When a manipulator's tongs are pushed back in a collision, a pair of these pulls two heavy springs shut. The datum is the rear end, which bears on a 40 mm thick yoke and is held by an M20 screw reaching 30 mm in. The front end, 530 mm ahead, carries a thick washer on another M20 screw, reaching 34 mm in. Between them two sleeves with 40.2 mm bores guide the spring and slide up to 50 mm. At the end of the stroke each rod is pulled with 80 kN. It works greased, near heat and scale. 12 a year are wanted.

A plain bar is enough, because the washer and the yoke supply the shoulders. Ground 42CrMo4 bar of 40 mm leaves 0.2 mm of play in the sleeves. It is sawn slightly long, and both ends are faced square to 530 mm, because yoke and washer are clamped against them and a skew end would bend the screws. The outside needs no turning.

Both ends are tapped M20, 40 mm deep. The deeper screw, at the front, reaches 34 mm, so neither can bottom before it clamps.

The weakest section of the bar is round the thread: 80,000 / (π/4 × (40² − 20²)) = 85 MPa. The screws are more highly loaded, at 80,000 / 245 = 327 MPa, so they set the limit. The alloy steel gives their threads strong material to pull on.

The part in OpenSCAD (millimetres):

```openscad
// Recoil rod. z = 0 is its front end, at the washer; the rear end, the brief's datum, is at z = 530.

$fn = 96;

RECOIL = 50;
PITCH = 2.5;  // M20
WALL_Y = [20, 230];
WALL_T = 30;
CARTRIDGE_Y = [270, 505];
RECOIL_ROD = 40;
STEM_L = RECOIL + 25;  // the front sleeve's stem, which slides in the wall; 25 of it is still in there at full stroke
ROD_NOSE_Y = WALL_Y[0] + WALL_T - STEM_L;
eps = 0.01;

// A hole so deep under z = 0.
module hole(d, depth) {
    translate([0, 0, -depth])
        cylinder(d = d, h = depth + eps);
}

// Blind tapped hole, drilled three pitches deeper.
module tapped(d, depth) {
    hole(d, depth);
    hole(d - PITCH, depth + 3 * PITCH);
}

length = CARTRIDGE_Y[1] - ROD_NOSE_Y;

difference() {
    cylinder(d = RECOIL_ROD, h = length);
    translate([0, 0, length])
        tapped(20, 40);
    mirror([0, 0, 1])
        tapped(20, 40);
}
```
